On the side of a lifting carriage in an offshore derrick, a bank of hydraulic valves needs a guard against knocks from people and loose gear on its open front side, 12 units a year. From the carriage's flat steel side plate as datum, the valves and their hose bends stand out 198 mm; measured from the bank's centreline, the valve bodies reach 60 mm up and down, the coils 115 mm, and hoses cross over the guard from 134 mm up. A roller box on the same side plate, standing out 50 mm with its cover, begins 124 mm up. Allow for a 1 kN push at the guard's outer edge, in salt spray.

A single flat plate standing square on the side plate does the job. It is 265 mm wide, so it reaches 67 mm past the outermost hose bend. It runs from 80 mm below the bank's centreline to 120 mm above. That covers the valve bodies and stays 4 mm under the roller box's cover and 14 mm under the crossing hoses; the lowest 35 mm of the coils remain open.

The thickness follows from the push: 1 kN x 265 mm on a section 200 mm high and 6.35 mm thick gives about 197 MPa at the welded edge, inside the yield of S355. The two outer corners are rounded to 8 mm, since hands pass there. Left square, the long cut edges would be sharp to a hand and thin the paint, so the upper, lower and outer ones are ground round to a radius of 2 mm on both faces before blasting; a break of 0.3 mm would spare the hand but not hold the paint in salt spray. The rounding takes less than 1% off the section's strength at the weld, and the welded edge itself stays square. The plate is laser-cut, welded along its inner edge and painted with the carriage, so it needs no bends, holes or screws.

The part in CadQuery (millimetres):

```python
"""Valve shield.

x runs outward from the carriage's middle: the side plate's outer face is at x = 395.25.
y runs up from the lifting beam's centre: the valve bank's centreline is at y = 335.
"""

import cadquery as cq

T6 = 6.35
T25 = 25.4
WAY_T10 = 9.1
SHIM = 1.9
MAST_IN = 225
MAST_RAIL = (101.6, 41.275)
PAD_WAY = (WAY_T10, 31.75)
PAD_T = 31.75
PAD_PLAY = 0.5
CARRIAGE_IN = MAST_IN + MAST_RAIL[0] + PAD_WAY[0] + PAD_PLAY + PAD_T + SHIM
CARRIAGE_OUT = CARRIAGE_IN + T25
SHIELD_X = 660
SHIELD_Z = (255, 455)
EDGE_R = 2  # the free edges are ground round before blasting, for hands and for the paint

thickness = T6

result = (
    cq.Workplane("XY", origin=(CARRIAGE_OUT, SHIELD_Z[0], 0))
    .box(SHIELD_X - CARRIAGE_OUT, SHIELD_Z[1] - SHIELD_Z[0], thickness, centered=(False, False, True))
    .edges("|Z and >X")
    .fillet(8)
    .faces("|Z")
    .edges("not <X")
    .fillet(EDGE_R)  # all but the welded edge
)
```
